We want a bright bar across the head of a toy rover's mast, as the instrument panel between its two eyes. It lies against the front of a beam 7.4 mm high. From the middle of the beam's face a cross axle, 4.78 mm across with 1.8 mm ribs, stands out 8 mm. The eyes are centred 24 mm to either side and are 5.9 mm across, so 42 mm is free between them. The head sits high on a friction joint and should be light. It carries no load but a child's fingers; 30,000 a year.

Lightness and even cooling both ask for a thin shell, so the bar is a hollow plate with 1.1 mm walls, injection moulded in coloured ABS. It is 39.8 mm long, which leaves about 1 mm to each eye. It is 7.8 wide and 3.9 thick, with round ends.

The hollow side faces forward, where it gives the panel some relief. Two hollow studs of 3.2 mm stand in it, 12 mm from the middle.

Only the middle stays solid, as a block round the cross hole. It is set back 1 mm from the rim, which leaves 2.9 mm of hole for the axle. One arm of the hole is 4.72 mm across and pinches the axle, so the bar neither turns nor drops off.

All hollows open the same way and the outside is drafted, so the whole bar lies in one mould half and needs no slide. The ABS shrinks onto the cores of the hollows, and straight walls would drag on them all the way out. So the walls inside, the studs and their bores have the outside's 0.6° too: each face gains 0.03 mm of plastic from the rim down to the floor, 2.8 mm deep. The short cross hole stays straight, to keep its grip.

The model, in build123d:

```python
"""Mast bar. A rounded plate that shows its hollow side, with two studs and a cross hole."""

from functools import cache
from build123d import *

PITCH = 8
CROSS, CROSS_RIB, CROSS_GRIP = 4.84, 1.86, 4.72  # a cross hole clears its axle but for the ends of one arm, which pinch it: about 25 N to push
DRAFT = 0.6
BAR_L, BAR_W, BAR_T, BAR_WALL, BAR_STUD, BAR_STUD_X = 39.8, 7.8, 3.9, 1.1, 3.2, 12


@cache
def cross(low, high, across=CROSS, rib=CROSS_RIB):
    """A cross hole from z = low to high; its arm along x is the one that grips."""
    with BuildPart() as part:
        with BuildSketch(Plane.XY.offset(low)):
            Rectangle(2 * across, rib)
            Circle(CROSS_GRIP / 2, mode=Mode.INTERSECT)
            Rectangle(rib, 2 * across)
            Circle(across / 2, mode=Mode.INTERSECT)
        extrude(amount=high - low)
    return part.part


with BuildPart() as part:
    with BuildSketch():
        SlotOverall(BAR_L, BAR_W)
    extrude(amount=BAR_T, taper=DRAFT)
    with BuildSketch(Plane.XY.offset(BAR_T)):  # the hollows are drafted from the rim down, as the ABS shrinks onto their cores
        SlotOverall(BAR_L - 2 * BAR_WALL, BAR_W - 2 * BAR_WALL)
        Rectangle(BAR_W + 1, BAR_W, mode=Mode.SUBTRACT)
    extrude(amount=BAR_WALL - BAR_T, taper=DRAFT, mode=Mode.SUBTRACT)
    for r, angle, mode in ((BAR_STUD / 2, -DRAFT, Mode.ADD), (BAR_STUD / 2 - 1, DRAFT, Mode.SUBTRACT)):  # toward the floor the studs widen and their bores narrow
        with BuildSketch(Plane.XY.offset(BAR_T)):
            with GridLocations(2 * BAR_STUD_X, 0, 2, 1):
                Circle(r)
        extrude(amount=BAR_WALL - BAR_T, taper=angle, mode=mode)
    with BuildSketch(Plane.XY.offset(BAR_T)):  # the step over the block
        Rectangle(BAR_W - BAR_WALL, BAR_W - 2 * BAR_WALL)
    extrude(amount=-1, taper=DRAFT, mode=Mode.SUBTRACT)
    add(cross(-PITCH, PITCH), mode=Mode.SUBTRACT)

result = part.part
```
